Holds a tubular motor's stator on a machine and sheds its heat. Datum: stator axis at mid-length; x along it, y towards an edge plate, z up.

- Stator: 22.95 to 22.98 mm diameter, slides through. Its rib needs z ±5, out to y -14.5; R1 corners clear it.
- Machine face: z -15. M5 socket screws from above at x 0, y 17.5 and -22.5.
- Alternative plate: y 25. Slot 8 nut at z 0: mouth 8.2, lips 2.2, chamber 16.5, depth 9.
- Two M5 x 20 socket screws, x ±15, y -22.5, close the seat from above: 2 kN each normally, 4 kN at worst.
- Thin M4 square nuts, 7 x 2.2, slide along the top at y 13.5 and -18.5.
- End brackets: 4 mm openings at y 11.5 and -16.5, z -11.
- Thrust 70 N; heat 40 W; 80 °C, dry.
- 4,000 a year.

Nearly every interface runs along x, so I extrude the section in 6061-T6 and cut it 50 mm long. The seat must close and spring back, so a 3 mm slit runs from the rib channel to the front face.

The closing screws pass the upper jaw and thread into the lower. Their seats are 10 mm deep. At 7.5 mm, just below the 7 mm nut slot, each would be whole, but the heads would stand 2.5 mm above the shoulders the nuts slide on and block the front slot. At 10 mm the heads lie level with those shoulders, and the nuts pass over them. Tighten nuts there at x ±7.5, where the counterbores leave some of the front lip. The mounting seats lie 6 mm above the base, under the slit, and don't squeeze the bore.

The neck between nut slot and channel sets the top face, at z 19. With the top at z 15 and seats 7.5 mm deep, the neck would be 4.0 mm. At 4 kN a screw it would see 8,000 x 7.3 / 133 = 439 N/mm², over the alloy's 240, and yield. With the top at z 19 it is thinnest behind the closing seats, at 5.7 mm. Taken as that thin all along, it sees 8,000 x 6.6 / 271 = 195 N/mm² at 4 kN. The jaw still closes: taken as 22 mm of wall, 6 mm thick, with levers of 32 mm to the screws and 11 mm to the crown, it takes up the most play, 0.083 mm, at 0.083 x 70,000 x 900 / (22 x 32 x 11) = 675 N of the screws' 4,000. The closing screws reach 9.5 mm into the lower jaw. R0.8 floors soften the notches.

Grooves are 4 mm deep, but 2.5 over the bore, to keep 5.8 mm of wall. The bore is finished to 23 H8 after slitting, because the ring springs. Black anodising helps it radiate.

CAD program (CadQuery, mm):

```python
"""Flange body: x along the bore, y = 0 on its axis, z = 0 on the base, 15 below the axis."""

from math import isclose
import cadquery as cq

LENGTH, WIDTH, HEIGHT = 50, 55, 34
AXIS_Z = 15  # below mid-height: the upper jaw is thicker, for the neck between top slot and channel
BACK_Y = 25
FRONT_Y = BACK_Y - WIDTH
MID_Y = (FRONT_Y + BACK_Y) / 2
CORNER_R, TIP_R, STEP_R, CHAMFER = 0.8, 0.5, 0.4, 0.4
FLOOR_R = 0.8  # in grooves and top slots, whose floors are the notches of the bending jaw
BORE_D, BORE_BREAK = 23, 0.2
BORE_STOCK = 0.5  # a side, left by the die for roughing and boring
CHANNEL_W, CHANNEL_Y, CHANNEL_R, CHANNEL_BLEND = 10, -14.5, 1, 2
SLIT_W = 3
SLIT_MOUTH = 1.5
GROOVE_W, DEEP, SHALLOW, OUTER_RIB = 3, 4, 2.5, 2.2
OUTER_GROOVE = (WIDTH - GROOVE_W) / 2 - OUTER_RIB
GROOVES = [(MID_Y - OUTER_GROOVE, DEEP), (-11.6, DEEP), (-6.1, SHALLOW), (6.5, SHALLOW), (MID_Y + OUTER_GROOVE, DEEP)]
TOP_SLOT = [(4.8, 0), (4.8, 2.2), (7.5, 2.2), (7.5, 5), (5, 5), (5, 7)]  # for thin M4 nuts, DIN 562, 7 x 2.2
TOP_SLOT_PITCH = 32
SIDE_SLOT = [(8.2, 0), (8.2, 2.2), (16.5, 2.2), (16.5, 5.5), (8, 9)]  # profile slot B8, for an M6 slot nut
PORT_D, PORT_PITCH, PORT_Z = 4, 28, 4
CBORE_D = 10
CLEAR_D = 5.5
THREAD_D = 5
CLAMP_PITCH, MOUNT_PITCH = 30, 40
CLAMP_CBORE = 10  # sinks the 5 high heads level with the T-slot's shoulders, so nuts slide over them
MOUNT_CBORE = 28  # leaves 6 of base under the mounting screws' heads, below the slit
CBORE_R = 0.75  # round each seat, outside the head's bearing face; it keeps 0.5 of wall to the lengthwise holes
CLAMP_Y = MID_Y - MOUNT_PITCH / 2
CLAMP_HOLES = [(side * CLAMP_PITCH / 2, CLAMP_Y) for side in (-1, 1)]
MOUNT_HOLES = [(0, MID_Y + side * MOUNT_PITCH / 2) for side in (-1, 1)]


def t_slot(flank):
    """A T-slot's corners, with its mouth on the origin and its depth along -y."""
    return [(-w / 2, -d) for w, d in flank] + [(w / 2, -d) for w, d in reversed(flank)]


def corner_kind(corner):
    """Where a corner of the section lies: 0 at a slot's step, 1 on a floor, 2 at a tip, 3 at an outer corner."""
    def level(a, b):
        return isclose(a, b, abs_tol=1e-5)

    outer_faces = level(abs(corner.y - MID_Y), WIDTH / 2) + level(abs(corner.z - HEIGHT / 2), HEIGHT / 2)
    on_floor = any(level(HEIGHT - corner.z, depth) for depth in (SHALLOW, DEEP, TOP_SLOT[-1][1]))
    return outer_faces + 1 if outer_faces else int(on_floor)


def extrusion():
    """The bar as it leaves the extrusion die: bore small, slit still closed."""
    end = cq.Workplane("YZ", origin=(-LENGTH / 2, 0, 0))
    bar = end.center(MID_Y, HEIGHT / 2).rect(WIDTH, HEIGHT).extrude(LENGTH)
    for y, depth in GROOVES:
        bar = bar.cut(end.center(y, HEIGHT - depth / 2).rect(GROOVE_W, depth).extrude(LENGTH))
    for side in (-1, 1):
        y = MID_Y + side * TOP_SLOT_PITCH / 2
        bar = bar.cut(end.center(y, HEIGHT).polyline(t_slot(TOP_SLOT)).close().extrude(LENGTH))
    bar = bar.cut(
        end.center(BACK_Y, AXIS_Z)
        .transformed(rotate=(0, 0, -90))
        .polyline(t_slot(SIDE_SLOT))
        .close()
        .extrude(LENGTH)
    )
    bar = bar.cut(end.center(FRONT_Y + SLIT_MOUTH / 2, AXIS_Z).rect(SLIT_MOUTH, SLIT_W).extrude(LENGTH))
    for kind, radius in enumerate((STEP_R, FLOOR_R, TIP_R, CORNER_R)):
        bar = bar.edges("|X").filter(lambda edge: corner_kind(edge.Center()) == kind).fillet(radius)

    channel = end.center(CHANNEL_Y / 2, AXIS_Z).rect(-CHANNEL_Y, CHANNEL_W).extrude(LENGTH)
    hollow = (
        end.center(0, AXIS_Z)
        .circle(BORE_D / 2 - BORE_STOCK)
        .extrude(LENGTH)
        .union(channel)
        .edges("|X").edges(">>Y[1]").fillet(CHANNEL_BLEND)
        .edges("|X").edges("<Y").fillet(CHANNEL_R)
    )
    ports = end.center(MID_Y, PORT_Z).rarray(PORT_PITCH, 1, 2, 1).circle(PORT_D / 2).extrude(LENGTH)
    return bar.cut(hollow).cut(ports)


def counterbore(depth):
    """The room of a counterbore, with its chamfered mouth on the origin and a radius round its seat."""
    return (
        cq.Workplane("XZ")
        .moveTo(0, 0)
        .lineTo(CBORE_D / 2 + CHAMFER, 0)
        .lineTo(CBORE_D / 2, -CHAMFER)
        .lineTo(CBORE_D / 2, CBORE_R - depth)
        .tangentArcPoint((-CBORE_R, -CBORE_R))
        .lineTo(0, -depth)
        .close()
        .revolve(360, (0, 0, 0), (0, 1, 0))
    )


mount_cbore, clamp_cbore = counterbore(MOUNT_CBORE), counterbore(CLAMP_CBORE)
body = extrusion()

# Ends, chamfered along fins and base
side_view = (
    cq.Workplane("XY")
    .box(LENGTH, 2 * WIDTH, HEIGHT, centered=(True, True, False))
    .edges("|Y")
    .chamfer(CHAMFER)
)
body = body.intersect(side_view)

# Finished bore and slit
bore = (
    cq.Workplane("XY", origin=(0, 0, AXIS_Z))
    .polyline([
        (-LENGTH / 2, 0),
        (-LENGTH / 2, BORE_D / 2 + BORE_BREAK),
        (-LENGTH / 2 + BORE_BREAK, BORE_D / 2),
        (LENGTH / 2 - BORE_BREAK, BORE_D / 2),
        (LENGTH / 2, BORE_D / 2 + BORE_BREAK),
        (LENGTH / 2, 0),
    ])
    .close()
    .revolve(360, (0, 0, 0), (1, 0, 0))
)
slit = cq.Workplane("XY", origin=(0, FRONT_Y / 2, AXIS_Z)).box(LENGTH, -FRONT_Y, SLIT_W)
body = body.cut(bore).cut(slit)

# Screw holes; the clamp screws pass the upper jaw and screw into the lower one
for x, y in MOUNT_HOLES:
    body = body.cut(mount_cbore.translate((x, y, HEIGHT)))
for x, y in CLAMP_HOLES:
    body = body.cut(clamp_cbore.translate((x, y, HEIGHT)))
body = (
    body.copyWorkplane(cq.Workplane("XY", origin=(0, 0, HEIGHT)))
    .pushPoints(MOUNT_HOLES)
    .hole(CLEAR_D)
    .pushPoints(CLAMP_HOLES)
    .hole(CLEAR_D, HEIGHT - AXIS_Z)
    .pushPoints(CLAMP_HOLES)
    .hole(THREAD_D)
)

result = body
```
